A camera head pans and tilts on a robot's arm. Design the piece between the two motions: it turns with the pan drive and carries the tilt drive. Heights are from the pan drive's flange.

- Pan flange: 26 mm across, four M3 threads on a 19.5 mm circle. Two leads, 3.5 and 5 mm thick, come up through its centre.
- Tilt gearmotor: 46 mm in diameter, 60 mm long, its axis level at 42 mm. Two M4 threads lie in its face, 19 mm either side of the axis. Its 26 mm output flange stands out 10.35 mm beyond that face, and carries one side of the head's bracket.
- On the far side, an M5 screw on the same axis holds the head's second pivot.
- The head's bracket passes outside, 84.6 mm apart, and sweeps above at 32 mm from the tilt axis.
- The head weighs about 2.5 kg; bumps reach 2 g.
- Thirty a year, outdoors.

Two upright walls and a floor make a U, so one strip of 3 mm 5052, laser cut and folded twice, does the job. It is 70 mm wide outside. The 60 mm gearmotor fits between the walls, and the head's bracket clears them by 7 mm a side.

The gearmotor's flange must pass through a wall, yet the motor with its flange is longer than the room between the walls, so it cannot slide in sideways. So that wall has a slot, 26.6 mm wide and open at the top, and the motor drops in from above. Two holes beside the slot take its screws. The other wall has a hole for a pressed-in M5 nut.

Square corners would lie 36 mm from the tilt axis, in the bracket's way. Rounded to 21 mm, they stay within about 28 mm.

The floor has four screw holes and an 11 mm hole, which leaves room for a bush round the leads. The yoke is anodised.

The part in build123d (millimetres):

```python
"""Head yoke."""

import math
from build123d import *

FWD, AFT, LEFT, RIGHT, UP, DOWN = (Vector(v) for v in ((1, 0, 0), (-1, 0, 0), (0, 1, 0), (0, -1, 0), (0, 0, 1), (0, 0, -1)))
THICK_SHEET = 3.04
CLEAR = {3: 3.4, 4: 4.5, 5: 5.5, 6: 6.6, 8: 9}
CLINCH = {3: (4.2, 6.3, 1.5), 4: (5.4, 7.9, 2), 5: (6.4, 8.7, 2), 6: (8.7, 11, 4)}  # self-clinching nuts: hole, body, height
TILT_RISE = 42
SERVO_FLANGE_D = 26
SERVO_PCD = 19.5
SERVO_SCREWS = (-19, 19)
CABLE_BUSH_D = 11
HEAD_YOKE_Y, HEAD_YOKE_L = 35, 56


def circle_of(diameter, count=4, start=45):
    """Points evenly spaced on a circle."""
    return [(diameter / 2 * math.cos(a), diameter / 2 * math.sin(a)) for a in (math.radians(start + 360 * k / count) for k in range(count))]


def outline(corners, plane=Plane.XY):
    """A sketch through corners (x, y), or (x, y, radius) where they are rounded."""
    face = Face(Wire.make_polygon([c[:2] for c in corners]))
    for x, y, radius in (c for c in corners if len(c) > 2 and c[2]):
        face = face.fillet_2d(radius, [min(face.vertices(), key=lambda v: math.hypot(v.X - x, v.Y - y))])
    return plane * (face if face.normal_at().Z > 0 else -face)


def oblong(x0, x1, y0, y1, radius=0, plane=Plane.XY):
    return outline([(x0, y0, radius), (x1, y0, radius), (x1, y1, radius), (x0, y1, radius)], plane)


def boss(diameter, length, way, *spots, mode=Mode.ADD):
    """Cylinders that stand on the spots and point along way."""
    add([Solid.make_cylinder(diameter / 2, length, Plane(spot, z_dir=way)) for spot in spots], mode=mode)


def drill(diameter, depth, way, *spots):
    """Holes whose mouths lie at the spots and face along way."""
    boss(diameter, depth, -way, *spots, mode=Mode.SUBTRACT)


def bent(corners, thickness, plane, radius=None):
    """The section of a bent sheet. Its outside runs anticlockwise through the corners."""
    radius, points = radius or thickness, [Vector(c) for c in corners]
    normals = [Vector(a.Y - b.Y, b.X - a.X).normalized() for a, b in zip(points, points[1:])]
    inside = [p + (m + n) * (thickness / (1 + m.dot(n))) for p, m, n in zip(points, normals[:1] + normals, normals + normals[-1:])]
    radii = [0, *[1] * (len(points) - 2), 0]
    return outline([(p.X, p.Y, k * (radius + thickness)) for p, k in zip(points, radii)] + [(p.X, p.Y, k * radius) for p, k in zip(inside, radii)][::-1], plane)


def channel(half, height, floor=0):
    """The corners of a U that opens upward; with a negative height, downward."""
    way = math.copysign(half, height)
    return [(-way, floor + height), (-way, floor), (way, floor), (way, floor + height)]


def at_z(z, points):
    return [(x, y, z) for x, y in points]


x, y, top = HEAD_YOKE_L / 2, HEAD_YOKE_Y, TILT_RISE + 22
with BuildPart() as yoke:
    extrude(bent(channel(y, top), THICK_SHEET, Plane.YZ, 4), x, both=True)
    extrude(outline([(-x, 0), (x, 0), (x, top, 21), (-x, top, 21)], Plane.XZ), y, both=True, mode=Mode.INTERSECT)
    drill(CLEAR[3], THICK_SHEET, DOWN, *at_z(0, circle_of(SERVO_PCD)))
    drill(CABLE_BUSH_D, THICK_SHEET, DOWN, (0, 0, 0))
    slot = SERVO_FLANGE_D / 2 + 0.3
    extrude(oblong(-slot, slot, TILT_RISE - slot, top + 2 * slot, slot - 0.1, Plane.XZ), y, mode=Mode.SUBTRACT)
    drill(CLEAR[4], THICK_SHEET, RIGHT, *[(u, -y, TILT_RISE) for u in SERVO_SCREWS])
    drill(CLINCH[5][0], THICK_SHEET, LEFT, (0, y, TILT_RISE))

result = yoke.part
```
